Thirty wafer grinders a year each need two outer skins for the long sides of their steel base, from 100 mm above the floor up to a band that begins at 633 mm. Measured from the machine's rear face, the flat side runs to 1450 mm, where a 3 mm front skin meets it at 45°; up to 176 mm high the foot pockets stay open as far as 165 mm and from 1360 mm on, and between the legs an arch stays clear from 208 to 1317 mm at the bottom, narrowing to 303 to 1222 mm at 176 mm. A 906 x 389 x 3 mm access frame must lie flush in the skin, centred at 725 mm and 421 mm above the floor, screwed to a 932 x 415 x 4.8 mm backing plate that is welded behind the skin; frame and panel weigh about 8 kg, a tube frame inside carries the machine, and the base is welded before painting.

With the machine's weight on the tubes, this is a cover that has to fit its neighbours. I make it a flat sheet without bends or one-sided features, so the same piece, turned over, serves the other side. The thickness is 3.04 mm to match the access frame, which then lies flush.

The sheet is 1449 x 533 mm. Its front end stops 1.3 mm short of the corner line: the inner edges of the two skins meet there, and the open vee outside takes the weld. The access cut-out is 908 x 391 mm, 1 mm clear of the frame on every side. Between each foot pocket and the arch a tongue remains, 43 mm wide at the bottom and 138 mm at the top, which covers the leg.

Laser-cut S235 suits the welding and the powder coat. Edges are broken 0.2 mm by hand, except the top one, which butts against the band.

The part in CadQuery (millimetres):

```python
"""Plinth side wall. x runs along it from the middle of the flat side, with the machine's rear face at x = 725; y is the height above the floor."""

import math
import cadquery as cq

WALL = 3.04
EDGE_BREAK = 0.2  # cut edges that a hand meets; pieces too large to tumble are dressed at the bench
DEPTH = 1525
CHAMFER = 75
HALF_D = DEPTH / 2
SIDE_Y, HALF_SIDE = CHAMFER / 2, (DEPTH - CHAMFER) / 2  # the flat of each side
SEAM = 1
LEG_Z = 100
SKIRT_Z = 176
BAND_Z = 633
POCKET, LEG, FLARE = 165, 208, 303  # from the machine's corners, the front one taken without its chamfer
ACCESS_Z = 421
ACCESS_H = 322
SIDE_ACCESS = 820
BORDER_U, BORDER_V = 43, 33.5

MITRE = WALL * math.tan(math.radians(22.5)) + 0.02  # plinth skins meet at their inner edges, and the weld fills the vee

middle = -SIDE_Y
left, right = middle - HALF_D, middle + HALF_D

outline = [
    (MITRE - HALF_SIDE, BAND_Z),
    (MITRE - HALF_SIDE, SKIRT_Z),
    (left + POCKET, SKIRT_Z),
    (left + POCKET, LEG_Z),
    (left + LEG, LEG_Z),
    (left + FLARE, SKIRT_Z),
    (right - FLARE, SKIRT_Z),
    (right - LEG, LEG_Z),
    (right - POCKET, LEG_Z),
    (right - POCKET, SKIRT_Z),
    (HALF_SIDE, SKIRT_Z),
    (HALF_SIDE, BAND_Z),
]

window = (
    cq.Workplane("XY")
    .center(0, ACCESS_Z)
    .rect(SIDE_ACCESS + 2 * (BORDER_U + SEAM), ACCESS_H + 2 * (BORDER_V + SEAM))
    .extrude(-WALL)
    .edges("|Z")
    .fillet(2)
)

wall = cq.Workplane("XY").polyline(outline).close().extrude(-WALL).cut(window)
wall = wall.faces("|Z").edges("not >Y").chamfer(EDGE_BREAK)  # its top butts on the band

result = wall
```
